Eight mains outlets stand in a row in a rack power unit, and their neutrals must be joined, and their earths likewise. One part should serve both rows: two a unit, 6,000 a year.

Each outlet has flat solder tabs, 6.3 mm wide, 0.8 mm thick and 8 mm long, with their width along the row. The pitch is 27 mm. Taking the earth row as height 0, the neutral row is at +7 mm and the line tabs are at -7 mm. Other live tabs begin 20.8 mm beyond the middle of the last outlet's tab.

The neutral row carries up to 16 A, fed at one end by a 2.5 mm² wire. The earth row has such a wire at each end. Keep the current density near 3.5 A/mm², since the case is closed and its air is warm. Neutral can be live at 230 V, so keep the two rows well apart.

A flat strip threaded over the tabs joins a row in one move. It is copper, 1.2 × 6 mm and 213 mm long, tin plated for soldering, and pierced and blanked from strip.

Eight slots of 7.6 × 1 mm take the tabs with 0.65 mm at each end and 0.1 mm on each face. With the strip halfway along the tabs, 3.4 mm of each tip stands through, enough to twist over before soldering.

The slots lie 2 mm from one edge and 4 mm from the other. Centred slots would leave only 1 mm between the two strips. Turned with their wide edges apart, they have 3 mm between them, and the earth strip keeps 2.6 mm from the line tabs. Twist the tips by 30° at most: each then reaches 3.15 × sin 30° + 0.4 × cos 30° = 1.9 mm from the line of its slots, inside the near edge at 2 mm. Twisted further, they stand out into the 3 mm between live neutral and earth.

A 2.2 mm eye at each end takes a wire. That is the weakest section: 3.8 × 1.2 = 4.56 mm², or 3.5 A/mm² at 16 A. The ends reach 12 mm past the middle of the last tabs, 8.8 mm short of the next live ones.

The part in CadQuery (millimetres):

```python
"""Busbar. A strip that is threaded on the eight C13s' tabs, with an eye at each end for a wire."""

import cadquery as cq

C13_X = [-166 + 27 * i for i in range(8)]
BAR_T, BAR_EDGES, BAR_SLOT, BAR_EYE, BAR_CORNER = 1.2, (-2, 4), (7.6, 1), 2.2, 1  # edges: from the line of the slots
BAR_ENDS = (C13_X[0] - 12, C13_X[-1] + 12)
BAR_EYES = [(BAR_ENDS[0] + 3, sum(BAR_EDGES) / 2), (BAR_ENDS[1] - 3, sum(BAR_EDGES) / 2)]

bar = (
    cq.Workplane("XY", origin=(sum(BAR_ENDS) / 2, sum(BAR_EDGES) / 2, 0))
    .box(BAR_ENDS[1] - BAR_ENDS[0], BAR_EDGES[1] - BAR_EDGES[0], BAR_T)
    .edges("|Z")
    .fillet(BAR_CORNER)
    .faces(">Z")
    .workplane(origin=(0, 0, 0))
    .pushPoints([(x, 0) for x in C13_X])
    .slot2D(*BAR_SLOT)
    .cutThruAll()
    .pushPoints(BAR_EYES)
    .hole(BAR_EYE)
)

result = bar
```
